- Closes the battery opening in a small boat's deck. The user takes it off by hand. 2,000 a year.
- Datum: centre of the opening's raised neck, on its top face; x forward, z up. The neck is 84.8 × 61.2 mm with 5.6 mm corners.
- The deck round the neck falls from z −4 aft to −14 in front, and lies 5 mm lower at y ±33.
- A sponge gasket, 88.6 × 61.6 × 4 mm, is carried in the lid and must be squeezed to 2.4 mm on the neck.
- In front stands a fixed clamp, its heel at x 57.2. Under its ceiling at z −9.2 there is free room from y 12.5 to 15.6 on each side of the handle's strap. The pad below lies at z −13.6 at the heel and falls forward at 9°.
- Behind, a turning latch arm 8 mm wide reaches forward to x −45.1. Its underside is at z −0.6 and it presses down with about 25 N.
- A handle passes above: nothing over z 7.
- Sun, rain and spray.

The lid needs holding at both ends, with only one latch to work. So the front tucks under the clamp and the back takes the latch.

It is an ASA moulding, for sunlight, with 2 mm walls and 93 × 66 mm across its top, where a recess 0.3 mm deep leaves 1.7 mm. Its inside is 89 × 62 mm and sits 1.7 mm ahead of the neck's centre. That leaves 0.4 mm behind and at the sides, but 3.8 mm in front, so the lid can slide aft by 3.8 mm.

Two toes, 2.3 mm wide at y ±14.1, reach 3.4 mm past the clamp's heel. The slide therefore frees them, and the lid lifts off. Shoulders on the toes stop it going too far forward.

A lip at the back, 7 mm wide and 3.4 mm long, has its top at z −0.6 for the latch arm. The inner face lies 2.4 mm above the neck, which sets the gasket's squeeze. The lower edge follows the deck's camber with a 0.7 mm gap, so that the gasket takes the load and not the deck.

The model, in build123d:

```python
"""Hatch lid, drawn on the boat's origin: the brief's datum lies at x 309.8, y 0, z 177.1."""

import functools
import math
from build123d import *

DRAFT = 1
BORE_DRAFT = 0.6
CROWN_Y = 80
CABIN_POWER = 1.6
SHOULDER_ROWS = ((0, 155, 18), (70, 156, 17.5), (140, 157, 17), (210, 158, 17), (280, 158, 17), (350, 155, 18.5), (420, 146, 21), (480, 133.5, 24), (540, 124, 26))
CABIN_ROWS = ((180, 173.5, 20.5), (230, 175, 21.5), (270, 173, 20.5), (310, 169, 20), (350, 164.5, 21), (390, 158.5, 21), (430, 151.5, 21))
LID_X, LID_L, LID_W, LID_R, LID_TOP_Z, LID_WALL, LID_GAP = 311.5, 93, 66, 8, 181.5, 2, 0.7
LIP_L = 3.4
LIP_W = 7
TOE_Y, TOE_W, TOE_REACH, TOE_RAMP = 14.1, 2.2, 3.4, 1.4
FRONT_HEEL_X, FRONT_PAD_Z, FRONT_PAD_SLOPE = 367, 163.5, 9
NOTCH_H = 4.4
LATCH_Z = 176.5


def lean(rise, angle):
    return rise * math.tan(math.radians(angle))


def both(*points):
    """The points, each with its twin on the other side of the centre line."""
    return [(p[0], side * p[1], *p[2:]) for p in points for side in (1, -1)]


def rounded_rectangle(length, width, r, z):
    with BuildSketch(Plane.XY.offset(z)) as outline:
        RectangleRounded(length, width, r) if r > 0 else Rectangle(length, width)
    return outline.face().outer_wire().moved(Location((0, 0, z - outline.face().center().Z)))


class Block(BasePartObject):
    """A rib, pad or pocket: length by width at its tip, larger by its draft toward its root."""

    def __init__(self, length, width, root, tip, r=0, draft=DRAFT, mode=Mode.ADD):
        grow = lean(abs(root - tip), draft)
        ends = [rounded_rectangle(length, width, r, tip), rounded_rectangle(length + 2 * grow, width + 2 * grow, r and r + grow, root)]
        super().__init__(Solid.make_loft(ends, ruled=True), mode=mode)


def side_view(*points):
    """A polygon of (x, z) in the centre plane."""
    return Face(Wire.make_polygon([(x, 0, z) for x, z in points]))


def rib(thickness, root, tip, *outline):
    """A fore-and-aft rib with draft, cut to a side view."""
    with BuildPart() as web:
        Block(1100, thickness, root, tip, draft=BORE_DRAFT)
        extrude(side_view(*outline), 10, both=True, mode=Mode.INTERSECT)
    return web.part


@functools.cache
def crown(rows, power, lift):
    """All that lies under a cambered surface, raised by lift."""
    reach = 140 if rows is SHOULDER_ROWS else 105
    with BuildPart() as body:
        for x, top, drop in rows:
            with BuildSketch(Plane.YZ.offset(x)):
                with BuildLine():
                    arch = Spline([(reach * k / 5, top + lift - drop * abs(reach * k / 5 / CROWN_Y) ** power) for k in range(-5, 6)])
                    Polyline(arch @ 1, (reach, -10), (-reach, -10), arch @ 0)
                make_face()
        loft()
    return body.part


def cabin_crown(lift):
    return crown(CABIN_ROWS, CABIN_POWER, lift)


def toe_relief(gap):
    """What the front clamp's pad takes from under the lid's toes."""
    x, z = FRONT_HEEL_X, FRONT_PAD_Z + gap
    with BuildPart() as relief:
        extrude(side_view((x - 6, z - 5), (x - 1, z + lean(1, FRONT_PAD_SLOPE)), (x + 6, z - lean(6, FRONT_PAD_SLOPE)), (x + 10, z - 10), (x - 6, z - 10)), LID_W, both=True)
    return relief.part


@functools.cache
def make_hatch_lid():
    # A lip for the latch, and two toes that tuck into the front clamp beside the strap, up to their shoulders
    with BuildPart() as lip:
        with Locations((LID_X - LID_L / 2, 0)):
            Block(2 * LIP_L, LIP_W, 165, LATCH_Z, r=1.8)
        chamfer(lip.edges().group_by(Axis.Z)[-1], 1)
    root, top, shoulder, tip = LID_X + LID_L / 2 - 1, FRONT_PAD_Z + NOTCH_H - 0.1, FRONT_HEEL_X + 0.1, FRONT_HEEL_X + TOE_REACH
    toe = rib(TOE_W - 0.1, 155, top + 7, (root, 156), (root, top + 6), (root + 2, top + 6), (shoulder, top + 1.8), (shoulder + 0.03, top), (tip - 2, top), (tip, top - TOE_RAMP), (tip + 0.2, 156))
    with BuildPart() as lid:
        with Locations((LID_X, 0)):
            Block(LID_L, LID_W, 150, LID_TOP_Z, r=LID_R)
        chamfer(lid.edges().group_by(Axis.Z)[-1], 1.2)
        add(lip.part)
        with Locations(both((0, TOE_Y))):
            add(toe)
        with Locations((LID_X, 0)):
            Block(LID_L - 2 * LID_WALL, LID_W - 2 * LID_WALL, 149, LID_TOP_Z - LID_WALL, r=LID_R - LID_WALL, mode=Mode.SUBTRACT)
            Block(LID_L - 10, LID_W - 10, LID_TOP_Z + 1, LID_TOP_Z - 0.3, r=LID_R - 4, draft=20, mode=Mode.SUBTRACT)
        add([cabin_crown(LID_GAP), toe_relief(LID_GAP)], mode=Mode.SUBTRACT)
    return lid.part


result = make_hatch_lid()
```
